Six geared joints of a walking robot each need a short axle on the gear side. It turns with the wheel, runs in a fixed bush and passes the joint's angle to a sensor. One design should serve all six; six a year.

Distances run from the sensor end of the bearing part.

- Bush: 6 mm bore, 4.4 mm long, starting at 0.5 mm.
- Wheel hub: 6 mm bore, 16 mm outside, fixed to the axle by a 2 mm spring pin across both. In two joints the pin is at 9.4 mm, in four at 21.5 mm. The hubs end no nearer than 26 mm.
- Sensor coupling: 3 mm bore, 3 mm deep, clamped by a set screw, directly before the datum.
- Side load: about 200 N, 4 mm from the bush's middle.
- It is pushed in along the axis: from the wheel's side in four joints, from the sensor's side in two.

The bush and hub ask for one smooth diameter, and the coupling for a smaller tip, so this is a simple turned pin in C45. The body is 5.96 mm, a running fit in the 6 mm bush, and 25 mm long, so it ends inside either hub. Bending is mild: 200 × 4 / 20.8 = 38 MPa.

A 2.98 mm tip, 3 mm long, fills the coupling. The shoulder behind it stops the coupling at the right place. Nothing on the axle is wider than the body, so it can go in from either side.

To serve all six joints it has two 2 mm cross holes, at 9.4 and 21.5 mm, and each joint uses one. They are drilled in a jig, because the spring pin must pass hub and axle in one line. Small chamfers help it into the bush.

The part in FreeCAD (millimetres):

```python
"""Stub axle. Its shoulder lies on z = 0. The wheel's cross pin goes through one of its holes; the tip below takes the potentiometer's coupling."""

import FreeCAD as App
import Part
from FreeCAD import Vector

SHEET = 2
BREAK = 0.3  # lead-in on turned ends
WHEEL_PIN_Z = 13.5
CROSS_PIN = 2  # a spring pin through each wheel's hub and its stub axle
ROLL_WHEEL_L = 20
ROLL_WHEEL_PIN_Z = 17
ROLL_WHEEL_GAP = 1.5
AXLE, AXLE_PLAY, END_PLAY, GAP = 6, 0.04, 0.1, 3.5  # GAP: between the two sheets of a pivot
SLEEVE_HEAD_L = 1
BUSH_FLANGE_L = GAP - SLEEVE_HEAD_L - END_PLAY  # the same bush also serves the far side of each joint, where the head of a sleeve shares the gap
BUSH_L = BUSH_FLANGE_L + SHEET
STUB_L, STUB_IN = 25, 0.5  # STUB_IN: its shoulder, past the bush
STUB_HOLES = {"hub first": STUB_IN + BUSH_L + ROLL_WHEEL_GAP + ROLL_WHEEL_L - ROLL_WHEEL_PIN_Z,  # at the roll axis
              "hub last": STUB_IN + 2 * SHEET + GAP + WHEEL_PIN_Z}  # at the others
POT_SHAFT = 2.98
COUPLING_HUB = 3

axle = Part.makeCylinder((AXLE - AXLE_PLAY) / 2, STUB_L)
axle = axle.makeChamfer(BREAK, [e for e in axle.Edges if isinstance(e.Curve, Part.Circle)])

tip = Part.makeCylinder(POT_SHAFT / 2, COUPLING_HUB, Vector(0, 0, -COUPLING_HUB))
tip = tip.makeChamfer(BREAK, [e for e in tip.Edges if e.BoundBox.ZMax < -COUPLING_HUB / 2])
axle = axle.fuse(tip).removeSplitter()

for z in STUB_HOLES.values():
    axle = axle.cut(Part.makeCylinder(CROSS_PIN / 2, 2 * AXLE, Vector(-AXLE, 0, z), Vector(1, 0, 0)))

result = axle
Part.show(result)
```
